- Seals a plain stainless tube into a gas fitting when a nut is tightened, with a second, harder ferrule pushing from behind.
- Measure from the body's open end, positive outwards.
- Body seat: a cone at 20 degrees to the axis, 8.3 mm at 0, narrowing to 6.5 mm at -2.5.
- Tube through the middle: 6.35 mm within 0.13.
- Back ferrule: nose 6.9 mm across, flanks at 35 degrees to the axis, resting at +2.3. This ferrule must steer that nose inward onto the tube.
- Surrounding nut: 10.0 mm bore.
- The nut advances 1.59 mm at first make-up; about 0.6 of that moves this ferrule into the seat.
- It holds 702 bar and high vacuum, and its front touches the gas: 316 resistance, bare metal.
- Annual quantity 5,000.

It has to deform onto the tube and also meet the gas, so it is plain 316, turned from round bar.

The taper is 15 degrees against the seat's 20, so only the nose touches at first. That nose is 6.9 mm across over a 6.5 mm bore, a wall of 0.2 mm, thin enough to be closed onto the tube. R0.1 rounds its outer edge where it slides on the seat. The bore still admits tube at 6.48 mm.

The rear mouth is a 45 degree cone, 7.8 mm wide. The back ferrule's 6.9 mm nose sits 0.45 mm inside it and is steered inward when pushed. With 4.7 mm of length, that nose rests at +2.3 as asked.

The outside is 9.2 mm, leaving 0.4 mm a side in the nut for the rear to lift as the taper beds. Taper, bore and mouth are cut in one chucking, so that the nose closes evenly. The parted rim touches nothing.

The model, in build123d:

```python
"""Front ferrule. Z runs outwards from its nose, which rests at -1.9 from the body's open end."""

from math import radians, tan
from build123d import *

TUBE_D = 6.35  # 1/4 inch tube, ASTM A269, within 0.13
SOCKET_D = TUBE_D + 0.15  # takes the 1/4 inch tube
FERRULE_BORE, FERRULE_TIP_D = SOCKET_D, 6.9
FRONT_D, FRONT_L, FRONT_ANGLE, FRONT_NOSE_R = 9.2, 4.7, 15, 0.1
CAM_D, CAM_ANGLE = 7.8, 45  # the front ferrule's rear mouth, which closes the back ferrule on the tube
TAPER_L = (FRONT_D - FERRULE_TIP_D) / 2 / tan(radians(FRONT_ANGLE))
CAM_L = (CAM_D - FERRULE_BORE) / 2 / tan(radians(CAM_ANGLE))


def profile(*outline):
    """The half section between the axis and an outline of (diameter, z)."""
    with BuildSketch(Plane.XZ) as half:
        with BuildLine():
            Polyline((0, outline[0][1]), *[(d / 2, z) for d, z in outline], (0, outline[-1][1]), close=True)
        make_face()
    return half.sketch


def rim(piece, d, z):
    """The circular edge of a diameter at a height."""
    circles = piece.edges().filter_by(GeomType.CIRCLE)
    return [e for e in circles if abs(e.radius - d / 2) + abs(e.arc_center.Z - z) < 0.001]


with BuildPart() as ferrule:
    revolve(profile((FERRULE_TIP_D, 0), (FRONT_D, TAPER_L), (FRONT_D, FRONT_L)), Axis.Z)
    fillet(rim(ferrule, FERRULE_TIP_D, 0), FRONT_NOSE_R)
    Hole(FERRULE_BORE / 2)
    revolve(profile((FERRULE_BORE, FRONT_L - CAM_L), (CAM_D, FRONT_L)), Axis.Z, mode=Mode.SUBTRACT)

result = ferrule.part
```
